Job: the blue ornament on top of a toy robot's head, which also covers the remote control's infrared receiver. The receiver must see 940 nm light from all round through it.

Zero is the shelf that the receiver lies on, at the head's middle. The receiver is 5 × 7 mm, and its lens reaches 4.8 mm up. The helmet is a dome whose crown is 1.8 mm above the shelf; 15 mm below the shelf its front is 32 mm forward. On the helmet's side-to-side seam, 8 mm to either side of the middle, are two slots 3.3 mm square, which pass through the helmet's 1.6 mm wall into the hollow head.

The crest is fixed for good and must survive a child's pull of 67 N. The toy's height limit leaves about 8.7 mm above the shelf. Yearly need: 100,000.

Infrared must pass and a child will pull at it, so I choose clear, blue-tinted polycarbonate, injection moulded. It is tough, and its tint can let 940 nm through.

The underside copies the dome with a 0.12 mm gap for glue, so the bond covers the whole rim. Two 3 mm pegs drop into the slots across the helmet's seam. They set the crest's place while the glue cures.

A solid block would sink and cloud as it cools. A pocket is therefore taken out over the receiver, which also makes room for the lens. It leaves about 2.2 mm at the sides, 1.9 to 2.6 mm above and 2.7 mm at the front. It runs to 30.6 mm ahead of the middle: if it ended at 15 mm, the piece in front of it would be solid, 3 to 4.5 mm thick, and could sink there. Fewer scales lap toward the front, so the pocket's top lies deeper there. Merely lengthened, it would leave only 1.3 mm and then 0.7 mm above. It stops short of 31 mm because the dome falls away there, and the glue would have hardly any rim at the two front corners. The glue keeps a rim about 2.2 mm wide, 1.5 mm at those corners, and 130 mm long, or about 286 mm², on which a pull of 67 N, evenly spread, is 0.23 N/mm².

Outside, four scales lap one another in steps of 0.6 mm. The piece is about 29 mm wide and 46 mm long, with sides drafted at 2 degrees so that it leaves the mould straight up.

The part in FreeCAD (millimetres):

```python
"""Crest. Four scales, each lapping the one before it. Z = 0 lies 15.3 mm below the receiver's shelf, and the front looks toward -Y."""

import math

import FreeCAD as App
import Part
from FreeCAD import Vector

DRAFT = 1.5
RIB_DRAFT = 0.6
HELMET = ((283.5, 30, 28), (286, 32.5, 30), (300, 33, 31), (314, 33, 31), (326, 26, 27.5), (333, 15, 19), (335.5, 4, 7))
HELMET_FULL = 2.2
CREST_FRAME_HIGH = 2.6
CREST_Z = 321
CREST_PEG, CREST_PEG_X, CREST_PEG_FOOT = 3, 8, 12.5
CREST = ((-34.5, 22, 3.5), (-31, 24, 9.5), (-22, 28, 16.5), (-8, 34, 21), (8, 36, 21.5), (20, 32, 18))
CREST_POCKET = ((-33.5, 22, 2.5), (-30, 24, 8.5), (-22, 28, 15.7), *CREST[3:])  # deeper toward the front, where fewer scales lap, so that the wall stays even
CREST_OUTLINE = ((8, -33.5), (11.5, -20), (14.5, -2), (15, 13))
CREST_SCALES, CREST_STEP = (-29.5, -22, -9), 0.6  # where each scale's notch lies, and how far it laps the one before
GLUE_GAP = 0.12  # under the crest


def tan(degrees):
    return math.tan(math.radians(degrees))


def polar(radius, degrees):
    return radius * math.cos(math.radians(degrees)), radius * math.sin(math.radians(degrees))


def bisect(values, x):
    """How many of the rising values are no more than x."""
    low, high = 0, len(values)
    while low < high:
        middle = (low + high) // 2
        if x < values[middle]:
            high = middle
        else:
            low = middle + 1
    return low


def accumulate(steps):
    """The running length, from 0."""
    run = [0]
    for step in steps:
        run.append(run[-1] + step)
    return run


def flipped(points):
    return tuple((-x, y) for x, y in reversed(points))


def both(points):
    """A symmetric outline from its +X half."""
    return (*points, *flipped(points))


def grown(points, by):
    """The outline with every side moved outward."""
    pairs = list(zip(points, (*points[1:], points[0])))
    turn = math.copysign(1, sum(a[0] * b[1] - a[1] * b[0] for a, b in pairs))
    sides = [(Vector(*b) - Vector(*a)).normalize().cross(Vector(0, 0, turn)) for a, b in pairs]
    moved = [Vector(*p) + (a + b) * (by / (1 + a.dot(b))) for p, a, b in zip(points, (sides[-1], *sides), sides)]
    return tuple((p.x, p.y) for p in moved)


def prism(points, start, end, draft=RIB_DRAFT):
    """The outline at Z = start, drawn to Z = end; it narrows on the way by its draft."""
    far = grown(points, -abs(end - start) * tan(draft))
    wires = []
    for ring, z in ((points, start), (far, end)):
        corners = [Vector(x, y, z) for x, y in ring]
        wires.append(Part.Wire([Part.makeLine(a, b) for a, b in zip(corners, corners[1:] + corners[:1])]))
    return Part.makeLoft(wires, True, True)


def post(at, diameter, start, end, draft=RIB_DRAFT):
    """A round prism."""
    high = abs(end - start)
    return Part.makeCone(diameter / 2, diameter / 2 - high * tan(draft), high, Vector(*at, start), Vector(0, 0, end - start))


def above(shape, level=0):
    return shape.common(Part.makeBox(800, 800, 200, Vector(-400, -400, level)))


def spline(points, ways):
    """A smooth curve through evenly timed points, with the given speeds at its two ends."""
    last = len(points) - 1
    poles = [points[0], points[0] + ways[0] * (1 / 3), *points[1:-1], points[-1] - ways[1] * (1 / 3), points[-1]]
    for _ in range(40):  # the poles settle until the curve meets every point
        for i in range(1, last):
            before = 1 / 4 if i == 1 else 1 / 6
            after = 1 / 4 if i == last - 1 else 1 / 6
            poles[i + 1] = (points[i] - poles[i] * before - poles[i + 2] * after) * (1 / (1 - before - after))
    curve = Part.BSplineCurve()
    curve.buildFromPolesMultsKnots(poles, [4] + [1] * (last - 1) + [4], [float(k) for k in range(last + 1)], False, 3)
    return curve.toShape()


def section(y, half, depth, full, lean, shear):
    """A rounded arch over the parting; full: 2 an ellipse, 4 nearly square. Its legs lean in, and its plane by shear."""
    foot, power = 1.5, 2 / full
    lean = min(lean * depth, half / 2)
    turns = [k * math.pi / 300 for k in range(301)]
    rises = [(abs(math.sin(t)) ** power, math.copysign(abs(math.cos(t)) ** power, math.cos(t))) for t in turns]
    fine = [Vector((half - lean * up) * out, y + shear * ((depth + foot) * up - foot), (depth + foot) * up - foot) for up, out in rises]
    run = accumulate((b - a).Length for a, b in zip(fine, fine[1:]))
    points = []
    for k in range(13):
        s = run[-1] * k / 12
        i = min(bisect(run, s), 300)
        points.append(fine[i - 1] + (fine[i] - fine[i - 1]) * ((s - run[i - 1]) / (run[i] - run[i - 1])))
    ways = [Vector(-lean / depth, way * shear, way).normalize() * (run[-1] / 12) for way in (1, -1)]
    return Part.Wire([spline(points, ways), Part.makeLine(points[-1], points[0])])


def body(rows, inset, full):
    """Half of a smooth body, lofted through its rows with their corners rounded. Inset: the room inside it, or, if negative, a raised skin."""
    for _ in range(4):
        rows = [rows[0], *(tuple(u + (v - u) * f for u, v in zip(a, b)) for a, b in zip(rows, rows[1:]) for f in (0.25, 0.75)), rows[-1]]
    heights = [r[0] for r in rows]

    def size(y, i):
        y = min(max(y, heights[0]), heights[-1])
        k = min(bisect(heights, y), len(rows) - 1)
        return rows[k - 1][i] + (rows[k][i] - rows[k - 1][i]) * (y - heights[k - 1]) / (heights[k] - heights[k - 1])

    ball, worst = [polar(inset, 6 * k) for k in range(-15, 16)], min if inset > 0 else max
    span = [heights[0] + inset + (heights[-1] - heights[0] - 2 * inset) * k / 400 for k in range(401)]
    table = [(y, *(worst(size(y + up, i) - out for out, up in ball) for i in (1, 2))) for y in span]
    table = [r for r in table if r[1] > 1 and r[2] > 1.5]
    run = accumulate(math.hypot(b[0] - a[0], max(abs(v - u) for u, v in zip(a[1:], b[1:]))) for a, b in zip(table, table[1:]))
    count, sections = max(round(run[-1] / 7), 8), []
    for k in range(count + 1):
        s = run[-1] * k / count
        i = min(bisect(run, s), len(table) - 1)
        a, b = table[i - 1], table[i]
        y, half, depth = (u + (v - u) * (s - run[i - 1]) / (run[i] - run[i - 1]) for u, v in zip(a, b))
        steep = min((run[i] - run[i - 1]) / (b[0] - a[0]), 3)
        shear = tan(DRAFT) * (1 - 2 * (y - table[0][0]) / (table[-1][0] - table[0][0]))
        sections.append(section(y, half, depth, full, tan(DRAFT) * steep, shear))
    return above(Part.makeLoft(sections, True, False, False, 8), -1 if inset > 0 else 0)


def plates(rows, high, outline, full, draft=3):
    """Armour plates that stand so high on a body."""
    raised, crown = body(rows, -high, full), max(r[-1] for r in rows) + high + 4
    return raised.common(prism(grown(outline, crown * tan(draft) * 0.6), -1, crown, draft))


outline = prism(both(CREST_OUTLINE), -1, 30, 2)
half = body(HELMET, -CREST_FRAME_HIGH - GLUE_GAP, HELMET_FULL)
helmet = half.fuse(half.mirror(Vector(0, 0, 0), Vector(0, 0, 1))).removeSplitter()
helmet = helmet.rotated(Vector(0, 0, 0), Vector(1, 0, 0), 90).translated(Vector(0, 0, -CREST_Z))

crest = body(CREST, 0, 1.7)
for k, y in enumerate(CREST_SCALES, 1):
    scale = plates(CREST, CREST_STEP * k, ((-20, y - 4), (0, y + 1), (20, y - 4), (20, 17 - k), (-20, 17 - k)), full=1.7)
    crest = crest.fuse(scale).removeSplitter()
crest = crest.common(outline)
# The pocket stops a little short at the front, where the dome falls away, to keep the glue's rim.
pocket = body(CREST_POCKET, 0.7, 1.7).common(prism(grown(both(((8.1, -33), *CREST_OUTLINE[1:])), -2.2), -2, 30, 2))
room = helmet.fuse(pocket)
for way in (1, -1):
    room = room.cut(post((way * CREST_PEG_X, 0), CREST_PEG, CREST_PEG_FOOT, 30, -RIB_DRAFT))
crest = crest.cut(room).removeSplitter()

result = crest
Part.show(result)
```
